- Receives soft rice balls one at a time in straight rows, then goes to the kitchen by hand.
- Balls: 18 g, about 25 x 53 x 22 mm, long side front to rear. At least 40 a tray.
- Seat: a flat steel floor with upright tabs, leaving 348 mm across by 312 mm front to rear.
- Filling: an outlet drops each ball from above, its underside 40.5 mm over the seat. From the tray's centre it can reach 162 mm to each side, 123 mm toward the front and further toward the rear.
- Loaded tray: at most 2 kg.
- Food contact, hot washing, stacking and knocks.
- 300 a year.

Each ball must land upright and come out without tearing. The tray therefore has pockets 28 x 54 mm at the mouth, slightly larger than a ball, with walls at 20° and a smaller floor 10.5 mm below.

At 34 x 60 mm pitch, ten by five pockets fit in 346 x 310 mm. The outermost centres lie 153 mm to the side and 120 mm to front and rear, inside the outlet's reach. Fifty balls weigh 0.9 kg.

Polypropylene suits food and hot water and bends rather than chips. I mould it with a 2 mm wall that follows the pockets underneath, so there are no thick lumps to sink. Vacuum forming would need a cheaper tool, but it thins the walls of deep pockets.

The 20° pockets and the 1° outer rim release from a plain two-part mould. The pocket floors stand on the seat, so the load goes straight down.

If each pocket's floor met its walls in a sharp corner, starch could stay there after washing. That corner therefore has a radius of 3 mm inside and 5 mm underneath, which keeps the wall at 2 mm.

CAD program (build123d, mm):

```python
"""Tray."""

import functools
import math
from build123d import *

TRAY = (346, 310)
TRAY_H = 12.5
TRAY_WALL = 2
TRAY_R = 8
POCKETS, POCKET_PITCH, POCKET, POCKET_R, POCKET_DRAFT = (10, 5), (34, 60), (28, 54), 12, 20
POCKET_FLOOR_R = 3  # between floor and walls, so that starch washes out
CUT = Mode.SUBTRACT


def across(axis, at):
    """The sketch plane square to an axis; its coordinates are the other two, in the order x, y, z."""
    return {"X": Plane.YZ.offset(at), "Y": Plane.XZ.offset(-at), "Z": Plane.XY.offset(at)}[axis]


def blend(axis, *levels, ruled=True):
    """A loft through sketches, each given with its place along the axis."""
    with BuildPart() as body:
        for at, sketch in levels:
            with BuildSketch(across(axis, at)):
                add(sketch)
        loft(ruled=ruled)
    return body.part


def rounded(size, radius, about=(0, 0), grow=0):
    with BuildSketch() as sketch:
        with Locations(about):
            RectangleRounded(size[0] + 2 * grow, size[1] + 2 * grow, radius + grow)
    return sketch.sketch


def lean(degrees, length):
    return length * math.tan(math.radians(degrees))


@functools.cache
def tray_body(inset):
    """The tray's upper skin as a solid; with the wall as inset, the room under it."""
    top, floor = TRAY_H - inset, TRAY_WALL - inset - 0.05 * bool(inset)  # underneath, the seat's plane cuts the floor's radius cleanly instead of just touching it
    grow = inset * math.tan(math.radians(45 - POCKET_DRAFT / 2))
    with BuildPart() as pocket:
        add(blend("Z", (floor, rounded(POCKET, POCKET_R, grow=grow - lean(POCKET_DRAFT, top - floor))), (top, rounded(POCKET, POCKET_R, grow=grow))))
        fillet(pocket.faces().sort_by(Axis.Z)[0].edges(), POCKET_FLOOR_R + inset)
    with BuildPart() as body:
        add(blend("Z", (0, rounded(TRAY, TRAY_R, grow=-inset)), (top, rounded(TRAY, TRAY_R, grow=-inset - lean(1, top)))))
        with GridLocations(*POCKET_PITCH, *POCKETS):
            add(pocket.part, mode=CUT)
    return body.part


with BuildPart() as tray:
    add(tray_body(0))
    add(tray_body(TRAY_WALL), mode=CUT)

result = tray.part
```
